A holding brake squeezes its lined disc against this stationary plate with 1,800 N, and the plate must take 35 N m of the braking torque. The lining is 84 to 110 mm across. Three 10 mm spacers on a 123 mm circle, at 0°, 120° and 240°, carry the plate in the plane of the lining's face, with M5 screws through them. The brake's own M6 mounting screws, with 10 mm heads, lie midway between on the same circle and are entered through the plate. A toothed hub 70 mm across turns inside it. Live motor terminals begin 8.6 mm beyond the lining's face, and the room is 148 mm across. Output is 4,000 a year.

Little room lies between lining and terminals, so the plate is 6 mm thick and keeps 2.6 mm clear of them. For the same reason the M5 heads are countersunk, 11.2 mm across, and nothing stands above the face.

S235 plate is laser-cut and ground flat on both sides, since the lining bears on one face and the spacers locate on it too. The holes are then drilled and countersunk.

The 138 mm outside reaches past the spacers. The 74 mm bore clears the hub by 2 mm a side and still backs the whole lining. Three notches, 12 mm wide and open to the edge, let the M6 screws through, so the finished brake can be bolted in as one unit.

CAD program (CadQuery, mm):

```python
"""Fixed plate."""

import cadquery as cq

CLEAR = {3: 3.4, 4: 4.5, 5: 5.5, 6: 6.6, 8: 9}
BRAKE_D = 138
BRAKE_PCD = 123
PLATE_T = 6
PLATE_BORE = 74
SPACER_ANGLES, BRAKE_BOLT_ANGLES = (0, 120, 240), (60, 180, 300)


result = (
    cq.Workplane("XY")
    .circle(BRAKE_D / 2)
    .circle(PLATE_BORE / 2)
    .extrude(PLATE_T)
    .polarArray(BRAKE_PCD / 2 + 10, BRAKE_BOLT_ANGLES[0], 360, len(BRAKE_BOLT_ANGLES))
    .slot2D(20 + 12, 12)
    .cutBlind(PLATE_T)
    .faces(">Z")
    .workplane(origin=(0, 0, PLATE_T))
    .polarArray(BRAKE_PCD / 2, SPACER_ANGLES[0], 360, len(SPACER_ANGLES))
    .cskHole(CLEAR[5], 11.2, 90)
)
```
